A jib's swing ends against a rubber buffer at each side. This piece carries one buffer on the column. The datum is the buffer's axis and its flat back.

- Buffer: 63 mm across, with an M10 stud that stands 20 mm out of its back. It is screwed in after painting and must be replaceable.
- Column: a flat steel face crosses the buffer's axis 39 mm behind the buffer's back. It is tilted 20° from parallel to that back. The piece is welded there.
- Load: the buffer stops 75 J in about 22 mm, so the push peaks near 7 kN along the axis.
- The same piece must serve both ends of the swing.
- 240 a year, for indoor use.

The buffer needs a square seat and the column offers a slanting one, so the piece is a wedge between them. Round bar makes it with one mitre cut at 20° and one tapped hole. Turned about its axis, the same piece fits either side.

I take 70 mm bar, which backs the whole 63 mm buffer and leaves a rim. Under 7 kN the steel sees about 2 MPa, so S235 is plenty and welds easily.

Its length on the axis is 39 mm, from 26 mm on the short side to 52 on the long one. The M10 thread is 24 mm deep for the 20 mm stud. The drill's point stops about 8 mm short of the mitred face, so the hole stays blind and the weld side closed.

CAD program (build123d, mm):

```python
"""Stop pad. Round bar, mitred to stand on the column's face and look squarely at the boom."""

from math import cos, radians, sin, sqrt, tan
from build123d import *

COLUMN = 220
COLUMN_TURN = 45
PIVOT_Y = -240
SLEW_RANGE = (-25, 205)  # the jib's swing in degrees, to first touch of the rubber buffers, which may give 7 degrees more before the jib's root nears the column
SLEW_STOP_R = 180
SLEW_BUFFER_L = 50
STOP_PAD_D, STOP_PAD_TAP, STOP_PAD_DRILL = 70, 24, 28
TOP_TUBE = 80
STOP_PAD_MITRE = COLUMN_TURN + SLEW_RANGE[0]
STOP_PAD_L = (-PIVOT_Y / sqrt(2) + SLEW_STOP_R * sin(radians(STOP_PAD_MITRE)) - COLUMN / 2) / cos(radians(STOP_PAD_MITRE)) - TOP_TUBE / 2 - SLEW_BUFFER_L
PITCH = {3: 0.5, 4: 0.7, 5: 0.8, 6: 1, 8: 1.25, 10: 1.5, 12: 1.75, 16: 2, 20: 2.5}
ON_BASE = (Align.CENTER, Align.CENTER, Align.MIN)
CUT = Mode.SUBTRACT


def round_bar(d, z0, z1, mode=Mode.ADD):
    with Locations((0, 0, z0)):
        Cylinder(d / 2, z1 - z0, align=ON_BASE, mode=mode)


def bore(d, z0, z1):
    round_bar(d, z0, z1, CUT)


def taper(d0, d1, z0, z1, mode=Mode.ADD):
    with Locations((0, 0, z0)):
        Cone(d0 / 2, d1 / 2, z1 - z0, align=ON_BASE, mode=mode)


def drilled(d, depth):
    """A blind hole into -z that ends in the drill's point."""
    bore(d, -depth, 0)
    taper(0, d, -depth - d / 2 / tan(radians(59)), -depth, CUT)


def tapped(d, pitch, tap_depth, drill_depth):
    drilled(round(d - pitch, 1), drill_depth)
    bore(d, -tap_depth, 0)


mitre = radians(STOP_PAD_MITRE)
with BuildPart() as pad:
    round_bar(STOP_PAD_D, -2 * STOP_PAD_L, 0)
    split(bisect_by=Plane(origin=(0, 0, -STOP_PAD_L), z_dir=(sin(mitre), 0, cos(mitre))))
    tapped(10, PITCH[10], STOP_PAD_TAP, STOP_PAD_DRILL)

result = pad.part
```
